Each wheel of a patrol robot is steered by a gear on its upright kingpin; four a robot make 200 a year. The kingpin is 25 mm across with a 6 × 6 × 14 mm key, and an M20 nut clamps the gear down on a shim of 31 mm outside diameter. From the shim's face, the axle beam's top is 1 mm up, with a 54 mm hole round the kingpin, and the nut seats 16 mm up. The pinion has 17 teeth of module 1.25, 42.5 mm away, and the ratio is 3:1. The housing leaves a room 70 mm across. A 6 × 20 mm spring pin, 24.5 mm from the axis, must stand 9 mm above the gear to meet the end stops. Torque reaches 28 N m, over ±93°, in grease.

A ratio of 3:1 on 17 teeth gives 51, with a tip diameter of 66.25 mm, so about 1.9 mm stays free in the housing. At 28 N m the teeth carry 28 / 0.0319 = 880 N. Over a 12 mm face, bending is mild, about 880 / (12 × 1.25 × 0.41) = 143 MPa, but contact stress comes to about 1,000 MPa. That calls for hard flanks: 42CrMo4, hobbed and then induction hardened, with the bore ground last.

A hub 40 mm across and 4 high drops into the beam's hole and holds the teeth 3 mm above the beam. It also brings the bore to 16 mm, long enough for the whole key. The stop pin's hole runs through the web between hub and teeth, with 1.5 mm to the hub's edge and 2.8 to the tooth roots. Each tooth gap is cut 0.08 mm wider than half the pitch, for backlash.

CAD program (CadQuery, mm):

```python
"""Steering gear. z runs up from the axle beam's underside, so the shim's face lies at z = 14."""

import math
import cadquery as cq

LEAD = 0.5  # lead-in on bores, spigots and shaft ends
KEY_6 = (6, 3.5, 2.8)  # DIN 6885 A: width, and depth in shaft and hub
BEARING_32005 = (25, 47, 15)
BEARING_TOP, SHIM_T = 12, 2
MODULE = 1.25
GEAR_TEETH = 51
BACKLASH = 0.08
GEAR_Z = (18, 30)
STOP_PIN = (6, 20, 1.2)
STOP_PIN_R = 24.5


def key_way(bore, z, length, key=KEY_6):
    wide, _, way = key
    return cq.Workplane("XY", origin=(0, 0, z)).box(bore / 2 + way, wide, length, centered=(False, True, False))


def tooth_gaps(teeth, z, width):
    """The gaps of a 20 degree involute gear that has a tooth on +x."""
    pitch_r = MODULE * teeth / 2
    base_r, root_r, out_r = pitch_r * math.cos(math.radians(20)), pitch_r - 1.25 * MODULE, pitch_r + 1.2 * MODULE
    involute = lambda r: math.tan(math.acos(base_r / r)) - math.acos(base_r / r)
    half_gap = lambda r: (math.pi * MODULE / 2 + BACKLASH) / (2 * pitch_r) - involute(pitch_r) + involute(r)
    radii = [root_r + (out_r - root_r) * (k / 5) ** 1.5 for k in range(6)]
    flank = [(r * math.cos(half_gap(r)), r * math.sin(half_gap(r))) for r in radii]
    opposite = [(x, -y) for x, y in reversed(flank)]
    gap = (
        cq.Workplane("XY", origin=(0, 0, z))
        .moveTo(*flank[0])
        .spline(flank[1:], includeCurrent=True)
        .lineTo(*opposite[0])
        .spline(opposite[1:], includeCurrent=True)
        .close()
        .extrude(width)
        .val()
    )
    return cq.Workplane("XY").polarArray(0, 180 / teeth, 360, teeth).eachpoint(lambda loc: gap.moved(loc))


rim = (
    cq.Workplane("XY", origin=(0, 0, GEAR_Z[0]))
    .circle(MODULE * (GEAR_TEETH + 2) / 2)
    .extrude(GEAR_Z[1] - GEAR_Z[0])
    .edges("%CIRCLE")
    .chamfer(LEAD)
)
hub = (
    cq.Workplane("XY", origin=(0, 0, BEARING_TOP + SHIM_T))
    .circle(20)
    .extrude(GEAR_Z[0] - BEARING_TOP - SHIM_T)
    .faces("<Z")
    .edges()
    .chamfer(LEAD)
)

gear = (
    rim.union(hub)
    .faces(">Z")
    .workplane(origin=(0, 0, 0))
    .hole(BEARING_32005[0] + 0.02)
    .edges("%CIRCLE")
    .edges(cq.selectors.RadiusNthSelector(0))
    .chamfer(LEAD)
    .cut(tooth_gaps(GEAR_TEETH, GEAR_Z[0], GEAR_Z[1] - GEAR_Z[0]))
    .cut(key_way(BEARING_32005[0], BEARING_TOP, GEAR_Z[1]))
    .faces(">Z")
    .workplane(origin=(0, 0, 0))
    .pushPoints([(0, STOP_PIN_R)])
    .hole(STOP_PIN[0])
)

result = gear
```
